Wooden serving tray, long side. Each tray has two of these and each robot two trays, so at 150 robots we use 600 a year.

The tray measures 430 x 310 mm outside. Its end boards are 10 mm thick, 300 mm long and 26 mm high at their ends. The bottom is a 6 mm board, 299.6 mm wide, whose underside lies 7 mm above the tray's lower edge. The tray rests on its end boards only, so the long sides help to carry the bottom between them. Take 100 N of dishes, at worst all against one side. Guests see and touch it, and it gets spills and a damp cloth every day.

This is furniture as much as structure, so it is solid cherry, routed and varnished. The rim is a straight stick, 430 x 26 x 10 mm, level with the ends of the end boards.

A groove 6.2 mm high and 5 mm deep takes the bottom, with 0.2 mm to spare for glue. It starts 7 mm up, which leaves a solid lip under the board. At each end, a rebate 10 mm long and 5 mm deep takes the end board. That gives the glue two faces and hides the end board's end grain from the front.

Counting only the 5 mm of wood behind the groove, 100 N in the middle of a 410 mm span gives 10,250 N mm / 563 mm3 = 18 MPa. Cherry breaks at several times that.

The model, in CadQuery:

```python
"""Long rim, lying on its outer face: y is up in the tray, from its lower edge."""

import cadquery as cq

TRAY_W = 430
RIM_T = 10
RIM_H = 26
BOTTOM_T, BOTTOM_Z, REBATE, WOOD_FIT = 6, 7, 5, 0.2


def bottom_groove():
    return cq.Workplane(origin=(0, BOTTOM_Z, RIM_T - REBATE)).box(
        2 * TRAY_W, BOTTOM_T + WOOD_FIT, REBATE, centered=(True, False, False)
    )


# rebates for the end rims
end_rebates = (
    cq.Workplane(origin=(0, RIM_H / 2, RIM_T))
    .pushPoints([(x, 0) for x in (TRAY_W / 2, -TRAY_W / 2)])
    .box(2 * RIM_T, RIM_H, 2 * REBATE)
)

rim = (
    cq.Workplane()
    .box(TRAY_W, RIM_H, RIM_T, centered=(True, False, False))
    .cut(bottom_groove())
    .cut(end_rebates)
)

result = rim
```
